Under a propeller runner that turns at 1,500 r/min, and up to 3,750 when it runs away, the water needs a smooth end to the 110 mm hub, and the runner's nut must be kept from working loose. From the hub's flat lower face, which has an open hollow cast into it, a 37 mm washer and an M20 nut reach down 21 mm, and the stainless shaft's M20 thread goes on to 41 mm. A fitter must be able to tighten the part to 60 N·m, and remove it, with a plain bar.

One part can do both jobs if it screws onto the spare thread and jams against the nut. A room 20.5 mm deep would do for a nut of the full 18 mm and a 3 mm washer. But a standard nut may be as low as 16.9 mm and its washer 2.7 mm thick, 19.6 mm together, and the rim would then meet the hub 0.9 mm before the nut is jammed. So I make the room 19 mm deep. The rim stops 2 mm short of the hub with the full nut and washer and 0.6 mm short with the lowest, so the tightening force goes into the nut and not the rim. A 44 mm room clears nut and washer, and the rim round it covers the hub's hollow.

Bronze won't seize on the stainless thread as another stainless part could. I turn it from bar: 60 mm long and 110 mm across, to match the hub. Below the 8.5 mm straight band, a 62 mm radius brings it in to a 24 mm flat nose, so the flow closes gradually behind the hub.

The M20 thread is 24 mm deep and engages the shaft for 20 mm. A 12 mm cross hole near the nose takes the bar and passes 3 mm below the shaft's end, or 1.6 mm with the lowest nut and washer. An 8 mm bar is too thin for 60 N·m: pushed at both ends, 300 mm from the axis, it is stressed to about 530 MPa where it leaves the bronze, and plain mild steel yields at 235 MPa. A 12 mm bar sees about 160 MPa.

CAD program (build123d, mm):

```python
"""Spinner. Z = 0 is the flat of its nose, 62 mm below the hub's lower face, and Z points up to the hub."""

from build123d import *

RUNNER_Z = 164
HUB_D = 110
RUNNER_THREAD = 20
RUNNER_NUT_Z = RUNNER_Z - 21
SPINNER_Z, SPINNER_BAND, SPINNER_ROOM_D, SPINNER_THREAD, TOMMY_D, TOMMY_Z = 102, 8.5, 44, 24, 12, 114
SPINNER_NOSE_D, SPINNER_R = 24, 62
PITCH = {4: 0.7, 5: 0.8, 6: 1, 8: 1.25, 10: 1.5, 12: 1.75, 16: 2, 20: 2.5}


def up(z, turn=0):
    return Pos(0, 0, z) * Rot(0, 0, turn)


def radial(r, z, turn=0):
    """A place whose Z points away from the shaft."""
    return up(z, turn) * Pos(r, 0, 0) * Rot(0, 90, 0)


class R(float):
    """A corner's radius, where a plain number is a chamfer."""


def half_section(points, base=0):
    """A section to revolve about Z: corners (radius, height) or (radius, height, chamfer or R), with base moved to zero."""
    corners, rounds = [], []
    for before, (r, z, *edge), after in zip(points[-1:] + points[:-1], points, points[1:] + points[:1]):
        here = Vector(r, z - base)
        if edge and isinstance(edge[0], R):
            rounds.append((here, edge.pop()))
        corners += [here + Vector(p[0] - r, p[1] - z).normalized() * edge[0] for p in (before, after)] if edge else [here]
    with BuildSketch(Plane.XZ) as sketch:
        with BuildLine():
            Polyline([corner for corner, after in zip(corners, corners[1:] + corners[:1]) if corner != after], close=True)
        make_face()
        for corner, radius in rounds:
            fillet(sketch.vertices().sort_by_distance(corner)[0], radius)
    return sketch.sketch


def cut(tool, places):
    with Locations(*places):
        add(tool, mode=Mode.SUBTRACT)


def cutter(points):
    with BuildPart() as tool:
        revolve(half_section([(0, points[0][1]), *points, *([(0, points[-1][1])] if points[-1][0] else [])]), Axis.Z)
    return tool.part


def through(d, depth):
    return cutter([(d / 2, 0), (d / 2, -depth)])


def tapped(d, depth, beyond=3):
    """A blind thread, drilled so many pitches deeper."""
    core, floor = (d - PITCH[d]) / 2, -depth - beyond * PITCH[d]
    return cutter([(d / 2, 0), (d / 2, -depth), (core, -depth), (core, floor), (0, floor - 0.6 * core)])


top, floor, room, nose = RUNNER_Z - 2 - SPINNER_Z, RUNNER_NUT_Z - SPINNER_Z, SPINNER_ROOM_D / 2, (SPINNER_NOSE_D / 2, 0)  # 2 short of the hub, so that even a low nut is jammed first
with BuildPart() as spinner:
    with BuildSketch(Plane.XZ):
        with BuildLine():
            Polyline((HUB_D / 2, top - SPINNER_BAND), (HUB_D / 2, top), (room, top), (room, floor), (0, floor), (0, 0), nose)
            RadiusArc(nose, (HUB_D / 2, top - SPINNER_BAND), -SPINNER_R)
        make_face()
    revolve(axis=Axis.Z)
    cut(tapped(RUNNER_THREAD, SPINNER_THREAD, 2), [up(floor)])
    cut(through(TOMMY_D, HUB_D), [radial(HUB_D / 2, TOMMY_Z - SPINNER_Z)])

result = spinner.part
```
